Over the spinning disc of a drone's atomiser sits a fixed cover that keeps drops from being sucked upward and closes the feed channel above it. Its top lies against a flat ring, z = 0, whose open channel and inlet reach 30 mm from the axis. Four M3 screws on a 16.5 mm radius come up through it, and the liquid falls through a 14 mm hole in the middle. The disc is 80 mm across and turns at up to 16,000 rpm; its vanes' tops are at z = -8, and the spray must leave its rim freely. It meets pesticide all day. Production is 800 a year.

The cover must reach the disc's edge without standing in the spray. It is therefore a shallow bell, 80 mm across at the rim and 7 mm high. The rim ends 1 mm above the vanes.

Its flat top runs to almost 33 mm radius, so it covers the 30 mm of channel and inlet with a band left for sealant. The wall is about 2.5 mm throughout and slopes outward from there. It cools evenly and leaves the mould without slides, parted at the rim.

I chose PA6 with 30 % glass because the top is clamped by four screws and must stay flat to seal; an unfilled plastic would creep more under their heads. The screw holes are 3.2 mm and the middle hole is 14 mm, and all of them lie along the mould's pull.

The model, in build123d:

```python
"""Disc shroud. The ring's face, z = 0 in the brief, lies at z = -180 here; z points up in both."""

import math
from build123d import *

def sin(angle):
    return math.sin(math.radians(angle))


def cos(angle):
    return math.cos(math.radians(angle))


def tan(angle):
    return math.tan(math.radians(angle))


TIGHT_M3 = 3.2
BODY_Z = (-173, -145)
BODY_SCREW_R = 16.5
BODY_SCREWS = [(BODY_SCREW_R * cos(a), BODY_SCREW_R * sin(a)) for a in (45, 135, 225, 315)]
FEED_Z = (-180, BODY_Z[0])
FEED_BORE = 14
SHROUD_D, SHROUD_Z, SHROUD_WALL = (64, 80), (-187, FEED_Z[0]), 2.5  # its rim ends above the disc's vanes, clear of the spray
LOW = (Align.CENTER, Align.CENTER, Align.MIN)


def outline(corners, on=Plane.XY):
    """A face through corners (x, y), or (x, y, radius) where one is rounded."""
    if sum(a[0] * b[1] - a[1] * b[0] for a, b in zip(corners, corners[1:] + corners[:1])) < 0:
        corners = corners[::-1]
    points, ends = [Vector(c[0], c[1]) for c in corners], []
    for k, corner in enumerate(corners):
        here = points[k]
        back, ahead = (points[k - 1] - here).normalized(), (points[(k + 1) % len(points)] - here).normalized()
        radius, half = corner[2] if len(corner) > 2 else 0, back.get_angle(ahead) / 2
        reach = radius / tan(half)
        ends.append((here + back * reach, here + (back + ahead).normalized() * (radius / sin(half) - radius) if radius else None, here + ahead * reach))
    edges = []
    for (start, middle, end), (following, _, _) in zip(ends, ends[1:] + ends[:1]):
        if middle is not None:
            edges.append(Edge.make_three_point_arc(start, middle, end))
        if (following - end).length > 1e-6:
            edges.append(Edge.make_line(end, following))
    return on * Face(Wire(edges))


def turned(profile, at=Location(), mode=Mode.ADD):
    """Revolves (radius, height) corners about the z axis of a place."""
    revolve(at * outline(profile, Plane.XZ), Axis(at.position, Plane(at).z_dir), mode=mode)


def peg(at, way, d, length, mode=Mode.ADD):
    with Locations(Plane(at, z_dir=way)):
        Cylinder(d / 2, length, align=LOW, mode=mode)


def hole(at, way, d, depth):
    peg(at, way, d, depth, Mode.SUBTRACT)


DOWN = (0, 0, -1)


def shroud_profile(inset=0, below=0):
    return [(0, SHROUD_Z[1] - inset), (SHROUD_D[0] / 2 + 2.5 - inset / 2, SHROUD_Z[1] - inset, 4 - inset), (SHROUD_D[1] / 2 - inset, SHROUD_Z[0] + 1.8 - inset / 2), (SHROUD_D[1] / 2 - inset + 0.1, SHROUD_Z[0] - below), (0, SHROUD_Z[0] - below)]


with BuildPart() as shroud:
    turned(shroud_profile())
    turned(shroud_profile(SHROUD_WALL), mode=Mode.SUBTRACT)
    hole((0, 0, SHROUD_Z[1]), DOWN, FEED_BORE, SHROUD_WALL)
    for x, y in BODY_SCREWS:
        hole((x, y, SHROUD_Z[1]), DOWN, TIGHT_M3, SHROUD_WALL)

result = shroud.part
```
